A hinged steel guard covers the 480 V feeder terminals of an indoor panelboard. With the largest cable fitted, a terminal screw comes within 13.5 mm of the guard's back, so that back needs insulating.

Sizes are from the guard's centre line and lower edge. The guard is 350 mm wide up to 34 mm, then 407 wide up to 229. Live metal lies within 101 mm of the centre line, from 16 mm upward. Steel rests touch the guard's back further out than 155 mm, up to a height of 32. Hinge leaves are welded to the back from 213.5 upward, 119 to 201 mm out.

The guard has 3.1 mm holes 189 mm out at heights 54 and 204, and a 4.2 mm hole on the centre line at 8. One per panel, 2,000 a year.

A flat sheet of vulcanised fibre, 1 mm thick, is tough enough to be riveted and to survive a knock from a cable end. It takes 1 mm of the 13.5, so air stays the main insulation.

The outline covers most of the guard's back. The main part is 396 mm wide, 5.5 inside each edge of the guard. Its top stops at 212 mm, 1.5 short of the hinge leaves. Below 37 mm it narrows to a tongue 296 wide, which passes the steel rests with 7 mm to spare on each side, so the guard still closes metal to metal. The tongue runs down to 1 mm from the guard's lower edge.

The five holes repeat those of the guard. Cutting the whole outline and its holes on one steel-rule die suits soft sheet, and the tool is cheap enough for 2,000 a year.

The model, in build123d:

```python
"""Panel liner. Its origin is on the guard's centre line, 233.5 mm above the guard's lower edge, in the face that lies on the guard; y runs up.

The heights in the program count from a level 133 mm below that edge.
"""

from build123d import *

SIDES = (-1, 1)
BRACKET_Z = 369
PANEL_BOTTOM = 133
HINGE_T = 1
HINGE_PIN = 3
HINGE_R = HINGE_PIN / 2 + HINGE_T
HINGE_Z = BRACKET_Z - HINGE_R
PANEL_NOTCH_Z = 167
LINER_SCREW_Z = 141
LINER_SCREW_HOLE = 4.2
LINER_T, LINER_W, LINER_TOP, LINER_TONGUE_W = 1, 396, 345, 296
EYELET, EYELETS = 3, [(s * 189, z) for s in SIDES for z in (187, 337)]


def mirrored(points):
    """The points of a symmetric section, from those of its right half."""
    return [(-x, y) for x, y in points[::-1]] + points


def holes(places, d, plane=Plane.XY, reach=300):
    """Round holes square to the plane, which reach so far to either side of it."""
    with Locations(plane), Locations(*places):
        Cylinder(d / 2, 2 * reach, mode=Mode.SUBTRACT)


level = Plane((0, -HINGE_Z, 0))
with BuildPart() as liner:
    with BuildSketch(level):
        outline = [(LINER_TONGUE_W / 2, PANEL_BOTTOM + 1), (LINER_TONGUE_W / 2, PANEL_NOTCH_Z + 3), (LINER_W / 2, PANEL_NOTCH_Z + 3), (LINER_W / 2, LINER_TOP)]
        Polygon(*mirrored(outline), align=None)
    extrude(amount=-LINER_T)
    holes([(0, LINER_SCREW_Z)], LINER_SCREW_HOLE, level)
    holes(EYELETS, EYELET + 0.1, level)

result = liner.part
```
